- Lets two reflective infrared sensors count a motor's turns, and tell which way it runs.
- The motor turns 48.96 times for each turn of a wheel. The controller counts every edge of both sensors and must know the wheel's angle to 0.5° or finer.
- Shaft: 2 mm, with a knurl 2.04 across. It ends 2.9 mm beyond the motor's tail boss.
- Sensors: on a board 2.6 mm beyond the shaft's end, 157.5° apart about the shaft. What lies behind the disc is black, except the motor's tail boss, which is bright steel and 10 mm across.
- Another board begins 15 mm from the shaft's axis.
- Speed: up to 7,800 rpm, both ways, with quick reversals.
- Needed: 200,000 a year.

Half a degree of the wheel means at least 720 counts a turn. With two sensors and both edges of each, N vanes give 4 × N × 48.96 counts. Three vanes fall short at 588, and four give 783, or 0.46°.

Four vanes also suit the sensors. Their period is 90°, so 157.5° is one and three quarter periods, and the two signals run a quarter apart. More vanes would only be narrower and harder to read.

The disc is 14 mm across and 1 mm thick. Vanes and slots are 45° each and open at the rim. It is moulded in opaque white acetal, which reflects where the black background does not. The slots also bare part of the bright tail boss, so the sensors must look at the vanes' outer 2 mm, beyond it.

A 2.7 mm long hub, 4.2 mm across, gives the press fit its grip. The bore is 1.98 mm over its whole length, and the thick hub lets the knurl bite without splitting. The disc's face lies flush with the shaft's end, and the hub stops 0.2 mm short of the motor.

CAD program (build123d, mm):

```python
"""Encoder disc."""

import math
from build123d import *

DRAFT = 0.6
SHAFT_D = 2
ENCODER_HUB = 2.7
PRESS = 0.02
ENCODER_R = 7
ENCODER_VANES = 4
X = Vector(1, 0, 0)
Z = Vector(0, 0, 1)


def slope(degrees):
    return math.tan(math.radians(degrees))


def pin(start, way, length, d, draft=DRAFT):
    """A round feature, d across at its start, that widens by its draft."""
    plane = Plane(Vector(start), z_dir=way)
    return Solid.make_cone(d / 2, d / 2 + length * slope(draft), length, plane) if draft else Solid.make_cylinder(d / 2, length, plane)


with BuildPart() as disc:
    with BuildSketch():
        Circle(ENCODER_R)
        with PolarLocations(0, ENCODER_VANES):
            Polygon(*((X * r).rotate(Axis.Z, k * 90 / ENCODER_VANES) for r, k in ((3.2, -1), (8, -1), (8, 1), (3.2, 1))), align=None, mode=Mode.SUBTRACT)
    extrude(amount=1)
    add(pin((0, 0, ENCODER_HUB), -Z, 2.5, 4.2))
    add(pin((0, 0, 0), Z, ENCODER_HUB, SHAFT_D - PRESS, 0), mode=Mode.SUBTRACT)

result = disc.part
```
